We need the front part of a cleaner's hand grip; a palm pushes it forward with up to 30 N. Datum: nozzle axis, x toward the tip, z 0 at mid-thickness.
- Frame inside: ends at x 100; bay of radius 17.6 about (64.5, 16); lower side at y −7.35. On each face a barb, 1.7×5.3 at (52.4, 6.5), reaches z ±7.85 and takes the push.
- Nozzle: slides 10 mm through the front end at x 129.3, where it is 11.7 across with flats 9.8 apart in y; it grows 0.52° a side rearward.
- Rear shell: meets this one on an arc of radius 19.7 about (63.8, 13.7), then through (44.1, 1.3) to (21.5, −7.2).
- Magnet: 36×0.4, lower face, at (64.7, 11.2).
- Parked cap: wall 1.7 thick, with an open slot 2 wide and 6.6 long.

Grip at most 20 thick. Must survive 1 m falls. 200,000 a year.

ABS takes the falls, and at this volume the shell is injection moulded. Two halves part at mid-thickness and one long core draws out to the rear, so the room inside narrows steadily toward the neck.

The upper side wall is 1.3 mm thick; the lower one grows from 1.2 mm at the rear to 2.4 mm at x 100, as the core narrows. A slot of 2 × 5.6 mm in each face takes the frame's barb with 0.15 mm a side. About 0.65 mm of the barb's height bears on the slot's edge, so 30 N over two faces gives 30 / (2 × 5.3 × 0.65) = 4.4 MPa.

The neck's bore follows the nozzle's own taper with 0.1 mm a side. Pockets core out the fin and neck, and ribs across them guide the nozzle's flats.

The cap parks on a rib with a 2.3 mm web, which its 2 mm slot must spring over. A 3.8 mm wide head, 1.8 mm above the neck, keeps the cap's wall from lifting off.

The magnet's recess is 0.3 mm deep, so the magnet stands 0.1 mm proud and touches the steel first.

The part in FreeCAD (millimetres):

```python
"""Front shell."""

import FreeCAD as App
import Part
from FreeCAD import Vector
from math import acos, atan2, cos, degrees, dist, radians, sin, sqrt, tan

DRAFT, PLAY, SNUG = 0.6, 0.15, 0.1
MID, SKIN, EDGE_R = 8.7, 1.3, 0.7
TAIL, TAIL_R, HUMP, HUMP_R = (22.5, 11.3), 21.6, (64.5, 14), 21.5
WAIST_R = 5
KINK = (101.5, -10.7)
SHOULDER = (113.5, 13.5)
NECK_END, NECK_H, RIDGE, RIDGE_END = 129.3, 14.6, 3, 126
NECK = {99: (-7, 8.2, 5, 3), 126: (-7, 8.2, 5, 3), NECK_END: (-6.6, 6.8, 5, 4.5)}  # x: (from y, to y, and the radii there)
FIN = {100.5: (-10.6, 5.7, 7.4), 105: (-10.4, 4.9, 7.5), 116: (-9.6, 4.2, 7.4), 125.5: (-6.9, 3, 6.2)}  # x: (y, half height there and at the ridge)
NECK_POCKETS = ({98: (-8, 3.9), 117: (-7.6, 3.5)}, {108: (6.7, 5.3), 126: (6.35, 4.95)})  # core out fin and neck
NECK_RIBS, NECK_RIB_GAP = {107: (15.9, 0.9), 127: (16.4, 1.3)}, 3.4  # cross the pockets, and guide the nozzle's flats
HOLDER_END, HOLDER_Y, HOLDER_W, HOLDER_WEB = 125, (10, 11.8), 3.8, 2.3
SEAM_START = (21.5, -7.2)
SEAM_KNEE = 1.3
SEAM_CENTRE = (63.8, 13.7)
SEAM_R = 19.7
SLOT, SLOT_L, SLOT_W = (52.4, 6.5), 2, 5.6
MAGNET = (64.7, 11.2)
MAGNET_D = 36
RECESS = 0.3
CROWN_Y = (-12, -6, 0, 12, 25, 37)
CROWN = {-1: (3.6, 4.7, 5.4, 5.8, 5.3, 3.9), 9: (4.6, 6, 6.7, 7, 6.5, 4.8), 23: (5.1, 7, 7.65, 7.9, 7.3, 5.5),
         44: (5.1, 7.15, 8.2, 8.5, 8.1, 6.3), 67: (5.1, 7.15, 8.2, 8.5, 8.1, 6.3), 91: (5.1, 7.15, 8.1, 7.7, 6, 4),
         114: (5.1, 7.1, 7.9, 6.1, 3.5, 2), 130: (5.1, 7.1, 7.8, 5.2, 2.5, 1.5)}
FRONT_ROOM = {19: (4.1, 6.05, 7.15, 7.5, 7.1, 5.3), 70: (3.6, 5.55, 6.65, 7, 6.6, 4.8), 90: (3.4, 5.35, 6.45, 6.4, 4.9, 3),
              114: (3.1, 5.1, 6.2, 4.8, 2.4, 1)}
FRAME_END = 100
NOZZLE_R = (5.85, 5.55)
NOZZLE_WIDE = 9.8


def heading(a, b):
    return degrees(atan2(b[1] - a[1], b[0] - a[0]))


def on_circle(centre, r, angle):
    return centre[0] + r * cos(radians(angle)), centre[1] + r * sin(radians(angle))


def both(size):
    return -size / 2, size / 2


def outline(*steps):
    """A closed wire: each step is the end of a line, or a list of a point on an arc and its end."""
    steps = [[Vector(*p) for p in (step if isinstance(step, list) else [step])] for step in steps]
    here = steps[-1][-1]
    edges = []
    for *via, end in steps:
        curve = Part.Arc(here, via[0], end) if via else Part.LineSegment(here, end)
        edges.append(curve.toShape())
        here = end
    return Part.Wire(edges)


def tangent_arc(start, angle, end):
    """The step of an outline that leaves start at that angle and bends to the end."""
    half = (heading(start, end) - angle) / 2
    return [on_circle(start, dist(start, end) / 2 / cos(radians(half)), angle + half), end]


def slab(wire, h):
    """Extrude a wire in XY by h each way."""
    return Part.Face(wire).extrude(Vector(0, 0, 2 * h)).translated(Vector(0, 0, -h))


def section(x, points, radii):
    """A polygon of (y, z) points at x, with a radius for each of its corners."""
    corners = [Vector(x, y, z) for y, z in points]
    steps = []
    for before, corner, after, r in zip(corners[-1:] + corners, corners, corners[1:] + corners[:1], radii):
        if r == 0:
            steps.append(corner)
            continue
        a, b = (before - corner).normalize(), (after - corner).normalize()
        half = a.getAngle(b) / 2
        middle = corner + (a + b).normalize() * (r / sin(half) - r)
        steps += [corner + a * (r / tan(half)), [middle, corner + b * (r / tan(half))]]
    return outline(*steps)


def loft(sections, ruled=False):
    return Part.makeLoft(sections, True, ruled, False, 8)


def barrel(x, r, width):
    """A circle with two flats: the nozzle's section."""
    w = width / 2
    h = sqrt(r**2 - w**2)
    return outline((x, w, h), [(x, 0, r), (x, -w, h)], (x, -w, -h), [(x, 0, -r), (x, w, -h)])


def flare(length):
    """How much a side of a long core grows over that length."""
    return length * tan(radians(0.52))


def crowned(rows, less=0, ruled=False):
    """All that lies between the two crowned faces."""
    sections = []
    for x, heights in rows.items():
        top = [Vector(x, y, h - less) for y, h in zip(CROWN_Y, heights)]
        under = [Vector(x, p.y, -p.z) for p in reversed(top)]
        over_curve, under_curve = Part.BSplineCurve(), Part.BSplineCurve()
        over_curve.interpolate(top)
        under_curve.interpolate(under)
        sections.append(Part.Wire([
            over_curve.toShape(),
            Part.LineSegment(top[-1], under[0]).toShape(),
            under_curve.toShape(),
            Part.LineSegment(under[-1], top[0]).toShape(),
        ]))
    return loft(sections, ruled)


def drafted(plan, height):
    """The outline of a plan with smooth corners, narrowed by a draft of 1 degree up to that height."""
    inset = height * tan(radians(1))
    wire = plan.OuterWire
    ends = wire.OrderedVertexes
    steps = []
    for edge, end in zip(wire.OrderedEdges, ends[1:] + ends[:1]):
        via = [] if isinstance(edge.Curve, Part.Line) else [edge.valueAt(sum(edge.ParameterRange) / 2)]
        step = []
        for p in via + [end.Point]:
            aside = edge.tangentAt(edge.Curve.parameter(p)).cross(Vector(0, 0, 1)) * inset
            inner = min((p + aside, p - aside), key=lambda q: plan.distToShape(Part.Vertex(q))[0])
            step.append(inner + Vector(0, 0, height))
        steps.append(step)
    return outline(*steps)


def grip():
    """The outside of both shells."""
    waist = on_circle(HUMP, HUMP_R, 137)
    start, end = [heading(TAIL, p) + way * degrees(acos(TAIL_R / dist(TAIL, p))) for p, way in ((waist, 1), (KINK, -1))]
    front = [
        SHOULDER,
        (SHOULDER[0] + 1, RIDGE + 0.5),
        (RIDGE_END, RIDGE),
        (RIDGE_END, -RIDGE),
        (KINK[0] + 3.5, -6),
        KINK,
    ]
    crest_end = on_circle(HUMP, HUMP_R, 45)
    blank = Part.Face(outline(
        waist,
        [on_circle(HUMP, HUMP_R, 91), crest_end],
        tangent_arc(crest_end, -45, SHOULDER),
        *front[1:],
        on_circle(TAIL, TAIL_R, end),
        [on_circle(TAIL, TAIL_R, (start + end + 360) / 2), on_circle(TAIL, TAIL_R, start)],
    )).extrude(Vector(0, 0, MID))
    for r, corners in ((WAIST_R, [waist]), (1.5, front)):
        blank = blank.makeFillet(r, [
            e for e in blank.Edges
            if any(all(dist((v.X, v.Y), c) < 0.01 for v in e.Vertexes) for c in corners)
        ])
    plan = min(blank.Faces, key=lambda f: f.CenterOfMass.z)
    half = loft([drafted(plan, z) for z in (0, MID + 1)], ruled=True)
    body = half.fuse(half.mirror(Vector(0, 0, 0), Vector(0, 0, 1))).common(crowned(CROWN))
    return body.makeFillet(EDGE_R, [e for e in body.Edges if min(abs(v.Z) for v in e.Vertexes) > 1])


def ahead_of_seam():
    """The front shell's side of the seam."""
    (x, y), rear = SEAM_CENTRE, SEAM_CENTRE[0] - SEAM_R
    return slab(outline(
        (rear, SEAM_KNEE),
        SEAM_START,
        (SEAM_START[0], -40),
        (160, -40),
        (160, 70),
        (x, 70),
        (x, y + SEAM_R),
        [on_circle(SEAM_CENTRE, SEAM_R, 135), (rear, y)],
    ), 40)


def front_room():
    """The hollow of the front shell, which narrows toward the neck."""
    rear, stop, end = min(FRONT_ROOM) + 1, FRAME_END + PLAY, SHOULDER[0] - SKIN
    lean, side = tan(radians(DRAFT)), TAIL[1] - TAIL_R + SKIN - 0.1
    r = HUMP_R - SKIN
    crest = on_circle(HUMP, r, 90 - DRAFT)
    crest_end = on_circle(HUMP, r, 45)
    room = slab(outline(
        crest,
        [on_circle(HUMP, r, (135 - DRAFT) / 2), crest_end],
        tangent_arc(crest_end, -45, (end, SHOULDER[1] - SKIN)),
        (end, 1),
        (stop, 0),
        (stop, side + lean * (stop - rear)),
        (rear, side),
        (rear, crest[1] + lean * (HUMP[0] - rear)),
    ), MID).common(crowned(FRONT_ROOM, ruled=True))
    for pocket in NECK_POCKETS:
        room = room.fuse(loft([
            section(x, [(0, -h), (y, -h), (y, h), (0, h)], (1, 1, 1, 1))
            for x, (y, h) in pocket.items()
        ]))
    for z in both(NECK_RIB_GAP):
        room = room.cut(loft([
            outline((x, -w / 2, z - t / 2), (x, w / 2, z - t / 2), (x, w / 2, z + t / 2), (x, -w / 2, z + t / 2))
            for x, (w, t) in NECK_RIBS.items()
        ]))
    nozzle = []
    for x in (NECK_END, FRAME_END - 2):
        more = SNUG + flare(NECK_END - x)
        nozzle.append(barrel(x, NOZZLE_R[0] + more, NOZZLE_WIDE + 2 * more))
    return room.fuse(loft(nozzle))


def front_outside():
    # The neck's upper half, rounded at its end, then mirrored
    neck = loft([
        section(
            x,
            [(y0, 0), (y1, 0), (y1 - 0.15, NECK_H / 2), (y0 + 0.15, NECK_H / 2)],
            (0, 0, r1, r0),
        )
        for x, (y0, y1, r0, r1) in NECK.items()
    ], ruled=True)
    neck = neck.makeFillet(0.4, [
        e for e in neck.Edges
        if min(v.X for v in e.Vertexes) > NECK_END - 0.1 and max(v.Z for v in e.Vertexes) > 0.1
    ])
    neck = neck.fuse(neck.mirror(Vector(0, 0, 0), Vector(0, 0, 1))).removeSplitter()
    fin = loft([
        section(
            x,
            [(low, 0), (low + 0.1, -h), (-RIDGE, -top), (-RIDGE, top), (low + 0.1, h)],
            (0, 1, 0, 0, 1),
        )
        for x, (low, h, top) in FIN.items()
    ], ruled=True)
    part = neck.fuse(fin).fuse(grip())
    # Cap holder: the cap's slot springs onto its web
    for end, width, y in ((HOLDER_END - 1.5, HOLDER_WEB, (0, HOLDER_Y[0] + 1)), (HOLDER_END, HOLDER_W, HOLDER_Y)):
        holder = outline(
            (SHOULDER[0] - 1, y[0], -width / 2),
            (end - width / 2, y[0], -width / 2),
            [(end, y[0], 0), (end - width / 2, y[0], width / 2)],
            (SHOULDER[0] - 1, y[0], width / 2),
        )
        part = part.fuse(Part.Face(holder).extrude(Vector(0, y[1] - y[0], 0)))
    part = part.common(ahead_of_seam())
    # in both faces; the lower one lies under the magnet
    slot = Part.makeBox(SLOT_L, SLOT_W, 3 * MID, Vector(SLOT[0] - SLOT_L / 2, SLOT[1] - SLOT_W / 2, -1.5 * MID))
    return part.cut(slot).cut(under_disc(MAGNET_D + 0.6, RECESS))


def under_disc(d, depth):
    """A disc at the magnet's place, from below up to that depth in the underside."""
    return Part.makeCylinder(d / 2, MID + 1, Vector(*MAGNET, -(MID + 1))).cut(crowned(CROWN, depth))


result = front_outside().cut(front_room()).removeSplitter()
Part.show(result)
```
